- Keeps nine 7.938 mm balls evenly spaced on a 39 mm pitch circle in a deep-groove bearing.
- It goes in from one side, when the balls already sit between the rings.
- Datum: plane of the ball centres. The inner ring's land has radius 16.75 and the outer ring's shoulder radius 21.7.
- On both sides a fixed steel washer lies 5.65 mm from the datum at radii below 20.9.
- Speed is 0.4 of the shaft's, so 1,200 rpm at most; the balls carry the load and this part only spaces them.
- Lithium grease, up to 100 °C.
- 50,000 a year, with no separate fastening step wanted.

Since it enters from one side after the balls, the cage is a ring with open pockets that snap over them. Glass-filled PA6 springs enough for this, and moulding gives nine pockets in one shot.

The ring is 2.8 mm thick in radius and centred on the pitch circle. It clears the inner land by 1.35 mm and the outer shoulder by 0.8 mm. Its back lies 5.2 mm from the ball centres, 0.45 mm short of the washer.

Pockets are spheres of 4.05 mm radius, which leaves 0.08 mm round each ball. The horns reach 1.4 mm past the ball centres, where the pocket has narrowed to 7.6 mm. Each horn must therefore spring about 0.17 mm to let a ball in. Gaps about 3 mm wide between the pockets give the horns room to do so, and flare by 3° a side for release from the mould.

CAD program (build123d, mm):

```python
"""Cage."""

from math import radians, tan
from build123d import *

BALLS = 9
PITCH_R = 19.5
CAGE_WALL, CAGE_BACK, CAGE_WEB, CAGE_HORN = 2.8, -5.2, -3.4, 1.4
POCKET_R, RELIEF_W, RELIEF_FLARE = 4.05, 3, 3


def cage_reliefs():
    """The gaps between the pockets, which let the horns spring over the balls."""
    depth = CAGE_HORN - CAGE_WEB
    top = RELIEF_W / 2 + depth * tan(radians(RELIEF_FLARE))
    between = PolarLocations(PITCH_R, BALLS, start_angle=180 / BALLS)
    with BuildPart() as reliefs:
        with BuildSketch(*[Plane(place * Pos(0, 0, CAGE_WEB) * Rot(90, 90, 0)) for place in between]) as relief:
            Polygon((-RELIEF_W / 2, 0), (RELIEF_W / 2, 0), (top, depth), (-top, depth), align=None)
            fillet(relief.vertices().group_by(Axis.Y)[0], RELIEF_W / 3)
        extrude(amount=CAGE_WALL, both=True)
    return reliefs.part


with BuildPart() as cage:
    with BuildSketch(Plane.XY.offset(CAGE_BACK)):
        Circle(PITCH_R + CAGE_WALL / 2)
        Circle(PITCH_R - CAGE_WALL / 2, mode=Mode.SUBTRACT)
    extrude(amount=CAGE_HORN - CAGE_BACK)
    with PolarLocations(PITCH_R, BALLS):
        Sphere(POCKET_R, rotation=(0, 90, 0), mode=Mode.SUBTRACT)
    add(cage_reliefs(), mode=Mode.SUBTRACT)

result = cage.part
```
